On a welding robot, the wire feeder's metal foot is at welding voltage, below 120 V, while the shelf under it is earthed. Three M5 screws hold the foot to the shelf. Each needs a washer that keeps the screw's head off the foot.

- Foot: 7 mm thick, with an 8 mm hole.
- An insulating sleeve, 7.8 mm outside and 5.5 mm inside, lines the hole and stands 3 mm above the foot.
- Screw: M5 cap screw, head 8.5 mm across.
- The washer must press on the foot, not on the sleeve.
- Dust settles here, so no straight gap may lead from foot to screw.
- Each screw carries 50 N from the feeder besides its tightening force.
- 1,200 a year.

A flat washer would leave a straight joint between sleeve and washer, where metallic dust could bridge foot and screw. So this one is a cup that fits over the sleeve.

The cup is 8 mm wide and 3.5 mm deep. The sleeve enters it by 3 mm, which leaves 0.5 mm above, so the rim always bears on the foot. A leak inside must climb 3 mm and cross the sleeve's end, over 4 mm in all. Outside, the 13.6 mm diameter and 6 mm height make the way from foot to screw head about 8 mm.

A floor of 2.5 mm carries the head, with a 5.5 mm hole for the screw. The rim spreads the force over some 75 mm² of the foot.

Acetal insulates, is tough enough to be clamped and turns quickly from 15 mm bar. At this number a mould is not worth its cost. It creeps under load, so the screws should be tightened gently and secured with thread locker.

CAD program (build123d, mm):

```python
"""Feeder washer."""

import math
from typing import NamedTuple
from build123d import *

XZ = Plane.XZ
CUT = Mode.SUBTRACT
PITCH = {2.5: 0.45, 3: 0.5, 4: 0.7, 5: 0.8, 6: 1, 8: 1.25, 10: 1.5, 12: 1.75}  # ISO 261
WIDE = ("seat", "bore", "recess")  # flat-bottomed: H7 with a lead-in, H7 behind a wider step, and plain
LEAD_IN = 0.5


class Round(NamedTuple):
    """A circle that an outline runs round. Its other points are corners, (u, v) or (u, v, radius)."""
    u: float
    v: float
    r: float


class Pocket(NamedTuple):
    """A milled floor at that level, with the metal in front of it cleared inside the outline. An open one has no walls."""
    plane: Plane
    level: float
    way: int
    outline: list
    above: float
    open: bool = False


def level_plane(plane, level, way=1, point=(0, 0)):
    return Plane(plane.offset(level).from_local_coords(tuple(point)), plane.x_dir, plane.z_dir * way)


def facing(plane, level, way=1, point=(0, 0), turn=0):
    """The place of a part whose z axis looks out of a face."""
    return Location(level_plane(plane, level, way, point)) * Rot(0, 0, turn)


FEEDER_WASHER_T = 6
FEEDER_WASHER = [(4.3, 0), (6.5, 0), (6.8, 0.3), (6.8, FEEDER_WASHER_T - 0.5), (6.3, FEEDER_WASHER_T), (2.75, FEEDER_WASHER_T), (2.75, 3.5), (4, 3.5), (4, 0.3)]


def border(points, inset=0):
    """An outline, moved inward by inset: (start, middle, end) of the arc at each of its points; all alike at a sharp corner."""
    spots, count = [complex(*p[:2]) for p in points], len(points)
    hand = -1 if sum((a.conjugate() * b).imag for a, b in zip(spots, spots[1:] + spots[:1])) < -1e-6 else 1
    radii = [p.r if isinstance(p, Round) else 0 for p in points]
    sides = []  # the outward normal of each straight, and its distance from the origin
    for k in range(count):
        run = spots[(k + 1) % count] - spots[k]
        lean = (radii[k] - radii[(k + 1) % count]) / abs(run)
        normal = run / abs(run) * complex(lean, -hand * math.sqrt(1 - lean**2))
        sides.append((normal, (normal.conjugate() * spots[k]).real + radii[k] - inset))
    arcs = []
    for k, point in enumerate(points):
        (n0, c0), (n1, c1) = sides[k - 1], sides[k]
        turn = (n0.conjugate() * n1).imag
        if radii[k]:
            centre, r, middle = spots[k], radii[k] - inset, (n1 - n0) * -1j * hand
        else:
            r = point[2] if len(point) > 2 else 0
            r = r and (max(r - inset, 0.5) if turn * hand > 0 else -max(r + inset, 0.5))
            centre, middle = 1j * (n0 * (c1 - r) - n1 * (c0 - r)) / turn, n0 + n1
        arcs.append([(p.real, p.imag) for p in (centre + r * n0, centre + r * middle / abs(middle), centre + r * n1)])
    return arcs


def outline(points, inset=0):
    arcs, edges = border(points, inset), []
    for (start, middle, end), following in zip(arcs, arcs[1:] + arcs[:1]):
        if math.dist(start, end) > 1e-6:
            edges.append(Edge.make_three_point_arc(start, middle, end))
        if math.dist(end, following[0]) > 1e-6:
            edges.append(Edge.make_line(end, following[0]))
    return Face(Wire(edges))


def spun(profile, place=Location()):
    return Solid.revolve(XZ * outline(profile), 360, Axis.Z).moved(place)


def turned(profile, place=Location(), mode=Mode.ADD):
    """A revolve of (radius, z) points about the z axis of place."""
    add(spun(profile, place), mode=mode)


def drilled_depth(holes):
    """How deep the drill's full diameter goes."""
    return holes.depth + (0 if holes.through else {"tap": 3 * PITCH.get(holes.d, 0), "ream": 1}.get(holes.kind, 0))


def drill_size(holes):
    return round(holes.d - {"tap": PITCH.get(holes.d, 0), "ream": 0.2 + holes.d % 0.05}.get(holes.kind, 0), 2)


def hole_profile(holes):
    r, top, end = holes.d / 2, holes.above, -holes.depth - 0.01 * holes.through
    if len(holes.sink) == 2:
        mouth = [(holes.sink[0] / 2, top), (holes.sink[0] / 2, -holes.sink[1]), (r, -holes.sink[1])]
    elif holes.sink or holes.kind == "seat":
        wide = holes.sink[0] / 2 if holes.sink else r + (LEAD_IN if holes.d > 30 else 0.3)
        mouth = [*[(wide, top)] * bool(top), (wide, 0), (r, r - wide)]
    else:
        mouth = [(r, top)]
    if holes.through or holes.kind in WIDE:
        return [(0, top), *mouth, (r, end), (0, end)]
    core, deep = drill_size(holes) / 2, -drilled_depth(holes)
    return [(0, top), *mouth, (r, end), *[(core, end), (core, deep)] * (deep < end), (0, deep - core * math.tan(math.radians(20)))]


def places(holes, lift=0):
    return [facing(holes.plane, holes.level + holes.way * lift, holes.way, p) for p in holes.points]


def taken(cut):
    """The solids that a set of holes or a pocket takes away."""
    if isinstance(cut, Pocket):
        return [Solid.extrude(cut.plane.offset(cut.level) * outline(cut.outline, -3 * cut.open), cut.plane.z_dir * cut.way * (cut.above + 0.01))]
    return [spun(hole_profile(cut), place) for place in places(cut)]


def machine(*cuts):
    """Takes holes and pockets out of the piece."""
    if cuts:
        add([solid for cut in cuts for solid in taken(cut)], mode=CUT)


def revolved(profile, *cuts):
    with BuildPart() as piece:
        turned(profile)
        machine(*cuts)
    return piece.part


result = revolved(FEEDER_WASHER)
```
